Users of a bench-top cell analyser load open tubes by hand in a small bay. A loose tray catches their spills. Measure from the bay's back left corner at floor level: x right, y forward, z up.
- Walls stand at x = 0 and y = 0. Screw heads project 2.2 mm from both at z = 10.
- A sill 10 mm high closes front and right. Its inner face lies at x = 201.6 and y = 169.6, joined by a 155.6 mm radius. The floor ends short of it, at x = 198.5 and y = 166.5, joined by a 152.5 mm radius.
- A fixed column, 52 mm wide, comes from the back left at 45° and ends half-round about x = 75.4, y = 64.4.
- The lowered tube carriage stops at z = 13, just beyond the column.
- Hold 40 mL. Overflow leaves at the front right corner.
- One hand lifts the tray and draws it out diagonally.
- It meets diluted bleach and 70% ethanol.
- 400 a year; no hard tools over 250 mm.

The tray must hold 40 mL around a column that passes through it, and still lift out.

It is injection-moulded in PC-ABS with 2 mm walls. At 198 mm long it stays within the tool limit, and one shot gives basin, spout, lip, grip and ribs. Ethanol wiping is to be tested.

- **Volume:** the basin floor lies 4 mm below the spout. About 115 cm² x 4 mm = 46 mL.
- **Overflow:** the spout is 3 mm lower than the rim and crosses the front right corner level with the sill. The lip round the column stands 2 mm above the spout, so liquid leaves at the front first. The lip still passes 1 mm under the lowered carriage. Between spout and sill is a gap of about 1.3 mm; how much liquid runs down it is to be tested.
- **Fit:** 3 mm gaps at the two walls clear the screw heads. The column's notch has about 2 mm of play and is open at the back left, so the tray can leave diagonally once the carriage is raised.
- **Grip:** a hollow ridge along the curved corner rises 9 mm from the basin floor for the fingers. On its outer side it stands only 2 mm above the rim, with a rounded edge; whether a wet glove holds it is to be tested.
- **Support:** the floor ends 0.5 mm inside the tray's front, curved and right walls. Without ribs, only the edges along the two bay walls would rest on it, and a light press on spout or grip would tip the tray into the gap before the sill. So six ribs inside those three walls stand on the floor, level with the walls' lower edge. They reach 8 mm inward, and about 7 mm of each bears on the floor. They are 48 mm apart, with one under the spout, and 1.2 mm thick, thinning to 1 mm at the foot so that they leave the mould. The grip lies inside their line of support. The spout's edge overhangs that line by up to 3.5 mm. The empty tray weighs about 70 g, centred 63 mm inside the line, so it takes about 0.7 N x 63 / 3.5 = 13 N on the very edge to tip it.

The model, in OpenSCAD:

```openscad
// Drip tray. The bay's back left corner at floor level lies at [68, -15, 17]; x runs right, y back, z up.

$fn = 96;
eps = 0.01;

SIDE = 290;
FACE = 205;
WALL = 3;
STEP = 16;
FASCIA_R = 160;
BAY_X = 68;
BAY_Y = -15;
FASCIA_AT = [SIDE - STEP - FASCIA_R, STEP + FASCIA_R - FACE];
FOOT_H = 12;
BASE_TOP = 27;
TRAY_TOP = 30;
TRAY_LIP = BASE_TOP + 2;
TRAY_FLOOR = 23;
TRAY_WALL = 2;
RIB_T = 1.2;
RIB_REACH = 8;
SHEET = 2;
FLOOR_Z = FOOT_H + WALL;
FLOOR_TOP = FLOOR_Z + SHEET;
COLUMN_X = 101;
COLUMN_R = 26;

function xy(corner) = [corner[0], corner[1]];
function unit(v) = v / norm(v);

// The points that round a square corner p; u and v point to its neighbours.
function corner_arc(p, u, v, r) =
    let (steps = ceil(max($fn / 4, r / 2)))
    [for (i = [0 : steps])
        let (a = 90 * i / steps)
        p + r * (u + v) - r * (v * cos(a) + u * sin(a))];

// An outline through corners [x, y] or [x, y, radius], anticlockwise; rounded corners are square.
function rounded(corners) =
    let (n = len(corners))
    [for (i = [0 : n - 1])
        let (
            p = xy(corners[i]),
            u = unit(xy(corners[(i + n - 1) % n]) - p),
            v = unit(xy(corners[(i + 1) % n]) - p)
        )
        each len(corners[i]) > 2 ? corner_arc(p, u, v, corners[i][2]) : [p]];

function oblong(x0, x1, y0, y1, r) =
    rounded([[x0, y0, r], [x1, y0, r], [x1, y1, r], [x0, y1, r]]);

// The side of a drafted body with a rounded far edge, as points [inset, height].
function flank(height, draft, edge = 0, steps = 12) =
    edge > 0
        ? let (c = (height - edge) * tan(draft) + edge / cos(draft))
          concat([[0, 0]],
                 [for (i = [0 : steps])
                     let (a = draft + (90 - draft) * i / steps)
                     [c - edge * cos(a), height - edge + edge * sin(a)]])
        : [[0, 0], [height * tan(draft), height]];

module inset(amount) {
    offset(delta = -amount) children();
}

// The convex outline, drawn at z0, carried up or down to z1; it narrows by the draft, and its far edge is rounded.
module prism(z0, z1, draft = 0, edge = 0) {
    translate([0, 0, z0])
        mirror([0, 0, z1 < z0 ? 1 : 0])
            hull()
                for (p = flank(abs(z1 - z0), draft, edge))
                    translate([0, 0, p[1] > 0 ? p[1] - eps : 0])
                        linear_extrude(eps)
                            inset(p[0]) children();
}

// A drafted bar with round ends, bent along an arc about the origin.
module arc_bar(r, a0, a1, width, z0, z1, draft, edge) {
    side = [for (p = flank(z1 - z0, draft, edge)) [width / 2 - p[0], p[1]]];
    last = len(side) - 1;
    translate([0, 0, z0]) {
        rotate(a0)
            rotate_extrude(angle = a1 - a0, $fn = 360)
                translate([r, 0])
                    polygon(concat(side, [for (i = [last : -1 : 0]) [-side[i][0], side[i][1]]]));
        for (a = [a0, a1])
            rotate(a)
                translate([r, 0, 0])
                    rotate_extrude()
                        polygon(concat([[0, 0]], side, [[0, z1 - z0]]));
    }
}

// The way that the tray leaves open for the column; with a wider gap, the outside of the lip round it.
module column_room(z0, z1, gap = 2.5, tails = [-50, -50]) {
    r = COLUMN_R + gap;
    translate([72, -8, 0])
        rotate(-45)
            prism(z0, z1, 2.5)
                polygon(rounded([
                    [tails[0], -r],
                    [COLUMN_X + r, -r, r - 0.5],
                    [COLUMN_X + r, r, r - 0.5],
                    [tails[1], r]
                ]));
}

module tray_form(t) {
    x = SIDE - STEP - 5;
    y = STEP + 5 - FACE;
    plan = rounded([
        [BAY_X + 3, y, 4],
        [x, y, FASCIA_R - 5],
        [x, BAY_Y - 3, 4],
        [BAY_X + 3, BAY_Y - 3, 4]
    ]);
    basin = rounded([
        [BAY_X + 13, y + 16, 12],
        [x - 16, y + 16, FASCIA_R - 38],
        [x - 16, BAY_Y - 13, 12],
        [BAY_X + 13, BAY_Y - 13, 12]
    ]);

    difference() {
        // the hollow form reaches through the open underside
        prism(FLOOR_TOP - (t > 0 ? eps : 0), TRAY_TOP - t, 2, 2.5 - t)
            inset(t) polygon(plan);
        prism(TRAY_TOP + 1 - t, TRAY_FLOOR - t, 35)
            inset(-0.5 * t) polygon(basin);
        // spout
        translate(concat(FASCIA_AT, [0]))
            rotate(-54)
                prism(TRAY_TOP + 1 - t, BASE_TOP - t, 35)
                    inset(-0.5 * t) polygon(oblong(110, 180, -14, 14, 8));
    }
    // grip
    translate(concat(FASCIA_AT, [0]))
        arc_bar(133, -43, -8, 22 - 1.4 * t, TRAY_FLOOR - 1 - t, TRAY_TOP + 2 - t, 20, 5 - t);
}

// Ribs inside the front, curved and right walls; they stand on the floor, which ends short of those walls.
module support_ribs() {
    translate(concat(FASCIA_AT, [0]))
        for (a = [-90 : 18 : 0]) // the one at -54 lies under the spout
            rotate(a)
                prism(TRAY_TOP, FLOOR_TOP - 1, 0.5)
                    translate([FASCIA_R - 5 - TRAY_WALL - RIB_REACH, -RIB_T / 2])
                        square([TRAY_WALL + RIB_REACH, RIB_T]);
}

difference() {
    union() {
        tray_form(0);
        column_room(TRAY_FLOOR - 1, TRAY_LIP, 4.5, [36, 52]); // the lip stands higher than the spout
    }
    difference() {
        tray_form(TRAY_WALL);
        support_ribs(); // left standing in the hollow
    }
    column_room(TRAY_TOP + 1, FLOOR_TOP - 1);
}
```
